Floor of a toy robot's controller, 10,000 a year. Datum: centre of its underside, x left, y aft, z up.

- Below: a block plate with 3.2 mm holes, 3 mm deep, at (±12, 9) and (±12, -15). Children pull the controller off and press it on again.
- Board: 48 × 57 mm, underside at z = 3.2, clipped leads 0.8 mm below that. Holes of 2.2 mm at (±12.5, 16) and (0, -17.5).
- Top shell: 52 × 61 mm outside, 1.2 mm wall, ending at z = 2. Screws from below pass base and board into it; heads 3.6 mm across, 1.6 mm high.
- The shell's edge is open for a USB socket (8.5 mm wide, front, x = 14.5) and a switch (5 mm, left side, y = -0.5). Close these up to z = 4.5 and 5.5.
- Plugs are pushed down at y = 24.5, x = ±6.5 and ±19, and at the sides at (±19.5, 12.5) and (±19.5, -13.5); buttons at (±10, -11.3).

The base holds onto blocks by pegs, so it is ABS, injection moulded to peg accuracy. Four pegs, 3 mm long, stand underneath. One is round and locates; three are diamond-shaped and take up errors of pitch.

The plate matches the shell at 52 × 61 mm. Its rim is 2 mm thick and the floor inside is 1.2 mm, which leaves 1.2 mm under the clipped leads. A lip 1 mm high fits inside the shell with 0.1 mm on each side. Two upright tabs, 8.1 and 4.6 mm wide, close the openings under the USB socket and the switch. Tabs only as thick as the shell's wall, 1.2 mm, would leave a slit 0.1 mm wide and 1 mm deep between each tab and the lip, and a blade of mould steel that thin would not last. Both tabs therefore reach 0.3 mm further inward, are 1.5 mm thick and merge with the lip; the board's edge is still 0.5 mm away.

The board rests at z = 3.2 on three screw pillars and six posts. Four of the posts stand within 7 mm of the rear plugs and the buttons, so that pushing bends the board little. The side plugs are up to 11 mm from a support. The front ones are the worst, 11 mm along from a post toward a screw pillar 41 mm from it: a strip of the 1.6 mm board (FR4, 20 GPa) 10 mm wide, resting on both, gives 0.25 mm under 20 N, which is still little beside the 1.2 mm under the leads.

Counterbores 4 mm wide and 1.8 mm deep sink the screw heads, so the base lies flat on the block plate. All features draw straight, without slides.

CAD program (build123d, mm):

```python
"""Controller base."""

from build123d import *

PITCH = 12
THICK = 3
HOLE = 3.2
GRIP = 0.02  # interference of a peg, on the diameter: about 25 N by hand for a round peg, and elastic, so that blocks part and join again
PEG_NOSE, PEG_TAPER = 1.1, 0.04  # a peg's tapered end, and what its radius loses there
PEG_LAND, PEG_RELIEF = 1.2, 0.15  # a diamond peg grips on two lands, and is relieved between them
LEAD_IN = 0.3
WALL = 1.2
RIB = 1
DRAFT = 0.6
PLATE_CORNER = 1
RUN = 0.2  # running clearance, on the diameter
SIDES = (-1, 1)  # right, left
RAIL_Y = -6
BEAM_Y = RAIL_Y + PITCH
MOUNT_YS = (-18, -6)  # rows of block holes, in the robot's y, where this base's middle is at CASE_Y; the front pegs enter the first
CASE_L, CASE_W, CASE_CORNER = 61, 52, 2
CASE_Y = -3
CASE_SEAM = 2
CASE_LIP = 1
CASE_TAB_IN = 0.3  # how far the tabs reach inward past the shell's wall, to merge with the lip
CASE_PEGS = [(s * PITCH, y - CASE_Y) for s in SIDES for y in MOUNT_YS[:1] + (BEAM_Y,)]
CASE_SCREWS = [(-12.5, 16), (12.5, 16), (0, -17.5)]
CASE_POSTS = [(s * x, y) for s in SIDES for x, y in ((21, -24), (10, -4.5), (13, 24))]
CASE_SCREW_SEAT = 1.8
HEAD_ROOM = 4
BOARD_T = 1.6
BOARD_Z = 3.2
BOARD_SCREW_HOLE = 2.2
BOARD_TOP = BOARD_Z + BOARD_T
CASE_ROOM = 0.4  # between the top shell and whatever stands on the board
USB_AT = (14.5, -23.8)
USB_W = 7.7
USB_H = 3.95
POWER_AT = (20.8, -0.5)
POWER_LEVER = 2
POWER_TRAVEL = 2
USB_NOTCH = (USB_W + 2 * CASE_ROOM, BOARD_TOP - 0.3, BOARD_TOP + USB_H + 0.25)  # width, sill, head
POWER_NOTCH = (POWER_LEVER + POWER_TRAVEL + 1, BOARD_TOP + 0.7, BOARD_TOP + 3.7)
UP = (Align.CENTER, Align.CENTER, Align.MIN)


def peg(length=THICK, hole=HOLE):
    """A plain round peg on the XY plane, with a tapered end and a lead-in."""
    full, slim = (hole + GRIP) / 2, (hole + GRIP) / 2 - PEG_TAPER
    return turned((0, 0), (full, 0), (full, length - PEG_NOSE), (slim, length - LEAD_IN), (slim - LEAD_IN, length), (0, length))


def diamond_peg(length=THICK):
    """A peg that grips across x and is relieved along x, so that it takes up an error of pitch."""
    with BuildPart() as pin:
        add(peg(length))
        with BuildSketch():
            Circle(HOLE / 2 - PEG_RELIEF)
            Rectangle(PEG_LAND, 2 * HOLE)
        extrude(amount=length, taper=DRAFT, mode=Mode.INTERSECT)
    return pin.part


def peg_group(places, way, length=THICK):
    """The pegs that enter one block together: the one nearest their middle is round and locates it, the others are diamond pegs, each relieved toward that one."""
    places = [Vector(at) for at in places]
    middle = sum(places, Vector()) / len(places)
    locator, *others = sorted(places, key=lambda at: round((at - middle).length, 3))
    return [facing(locator, way) * peg(length), *[Plane(at, x_dir=locator - at, z_dir=way) * diamond_peg(length) for at in others]]


def facing(origin, way):
    return Plane(origin, z_dir=way).location


def turned(*profile):
    """A solid of revolution about z, from (r, z) corners."""
    with BuildPart() as solid:
        with BuildSketch(Plane.XZ):
            with BuildLine():
                Polyline(*profile, close=True)
            make_face()
        revolve(axis=Axis.Z)
    return solid.part


def wall_notches(less=0.0, depth=3 * WALL):
    """Where the USB socket and the power lever pass the wall: (place, length along x, length along y, sill, head)."""
    return [((USB_AT[0], (WALL - CASE_L) / 2), USB_NOTCH[0] - less, depth, *USB_NOTCH[1:]),
            (((CASE_W - WALL) / 2, POWER_AT[1]), depth, POWER_NOTCH[0] - less, *POWER_NOTCH[1:])]


lip = WALL + 0.1
with BuildPart() as base:
    with BuildSketch():
        RectangleRounded(CASE_W, CASE_L, CASE_CORNER)
    extrude(amount=CASE_SEAM)
    with BuildSketch(Plane.XY.offset(CASE_SEAM)):
        RectangleRounded(CASE_W - 2 * lip, CASE_L - 2 * lip, CASE_CORNER - lip)
    extrude(amount=CASE_LIP)
    with BuildSketch(Plane.XY.offset(WALL)):
        RectangleRounded(CASE_W - 2 * (lip + RIB), CASE_L - 2 * (lip + RIB), PLATE_CORNER)
    extrude(amount=CASE_SEAM + CASE_LIP, mode=Mode.SUBTRACT)
    for at, along_x, along_y, sill, _ in wall_notches(2 * RUN, WALL + 2 * CASE_TAB_IN):
        with BuildSketch(Plane.XY.offset(CASE_SEAM)):
            with Locations(at):
                Rectangle(along_x, along_y)
            Rectangle(CASE_W, CASE_L, mode=Mode.INTERSECT)  # flush with the plate outside
        extrude(amount=sill - CASE_SEAM, taper=DRAFT)
    with Locations(*CASE_POSTS):
        Cylinder(WALL, BOARD_Z, align=UP)
    with Locations(*CASE_SCREWS):
        Cylinder(HEAD_ROOM / 2 + RIB, BOARD_Z, align=UP)
        Cylinder(HEAD_ROOM / 2, CASE_SCREW_SEAT, align=UP, mode=Mode.SUBTRACT)
        Cylinder(BOARD_SCREW_HOLE / 2, BOARD_Z, align=UP, mode=Mode.SUBTRACT)
    add(peg_group(CASE_PEGS, (0, 0, -1)))

result = base.part
```
